A roller throws grit and litter straight up at about 4 m/s through a slot in a hopper's floor. This part must turn the stream to both sides, so that both halves fill.

All heights are from the hopper's underside.

- The slot is 54 mm wide and runs along the hopper. The hopper's end plates are 321.2 mm apart, are stainless, and may be welded to.
- Along each slot edge stands a wall. Its top leans outward at 45°, from 48 mm up at the slot's edge to 62 mm up.
- Litter of 30 mm must pass between part and walls.
- The hopper's rim is 99 mm up and slides under a seal, so nothing may reach it.
- A round carrying bar, 7.94 mm thick, runs between the end plates on one side of the slot. Its middle is 26 mm outside the slot's edge and 84 mm up.
- The hopper is rinsed nightly, and hands go in.

The yearly need is 300.

A flat plate over the slot would send debris straight back down. I use an angle standing on its corner, so each half of the stream meets a 45° face and is turned outward.

The corner is set 71 mm up. Each face is then parallel to the leaning top of the wall beside it, 35 mm away, which passes 30 mm litter without a narrowing throat. The wings are 36 mm long. They cover 50 mm of the 54 mm slot, and their tips end about 97 mm up, under the rim.

On one side the carrying bar stands in the way of what comes out. Where the brief has it, it leaves only 21 mm to the top of the wall and 11 mm to the rim, so 30 mm litter sticks there and doesn't reach that half. I ask the bar's designer to set it 6 mm further from the slot and 8 mm up. Its middle is then 35 mm from the top of the wall, which leaves 31 mm between bar and wall, and its upper side is 96 mm up, still under the rim.

It is one strip of 1.52 mm stainless with a single right-angle bend. The bend also stiffens it over the 321 mm between the end plates, so it needs no support in the middle of the stream. The corner that meets the debris is rounded to 3.5 mm.

Left as cut, the wings' long edges would cut a hand that rinses the hopper or grips the bar, 30 mm away in its new place. All four are broken by 0.3 mm, before the strip is bent.

CAD program (FreeCAD, mm):

```python
"""Hopper deflector. It turns the debris over the walls on both sides of the slot.

It is drawn with its corner on the y axis and its wings along x and z. In the hopper it is turned by 45 degrees about y, so that it stands on its corner, 71 mm over the hopper's underside.
"""

import FreeCAD as App
import Part
from FreeCAD import Vector

THIN = 1.52
SHEET = 3.04
PLATE = 4.76
BEND_R = {THIN: 2, SHEET: 3.5, PLATE: 5.5}
EDGE_BREAK = 0.3  # on cut edges that a hand meets
WALL = 6  # each of the machine's two outer skins, not the walls at the slot
HALF_WIDTH = 198
PANEL_Y = HALF_WIDTH - WALL
FRAME_Y = PANEL_Y - WALL
INNER_Y = FRAME_Y - PLATE
HOPPER_YS = (-143, INNER_Y)
DEFLECTOR_WING = 36


def edges_along_y(shape):
    """The edges parallel to y, which all have their middle at y = 0."""
    return [e for e in shape.Edges if abs(e.CenterOfMass.y) < 0.1]


def round_bend(shape, x, z, radius):
    """Fillet the edge along y through (x, z)."""
    corner = Vector(x, 0, z)
    edges = [e for e in edges_along_y(shape) if e.CenterOfMass.distanceToPoint(corner) < 0.01]
    return shape.makeFillet(radius, edges)


half_length = (HOPPER_YS[1] - HOPPER_YS[0]) / 2 - THIN
corners = [
    (0, 0),
    (DEFLECTOR_WING, 0),
    (DEFLECTOR_WING, THIN),
    (THIN, THIN),
    (THIN, DEFLECTOR_WING),
    (0, DEFLECTOR_WING),
    (0, 0),
]
profile = Part.Face(Part.makePolygon([Vector(x, -half_length, z) for x, z in corners]))
p = profile.extrude(Vector(0, 2 * half_length, 0))
p = round_bend(p, 0, 0, BEND_R[THIN] + THIN)
p = round_bend(p, THIN, THIN, BEND_R[THIN])
p = p.makeChamfer(EDGE_BREAK, [e for e in edges_along_y(p) if max(e.CenterOfMass.x, e.CenterOfMass.z) > DEFLECTOR_WING - 0.1])  # the wings' long edges

result = p
Part.show(result)
```
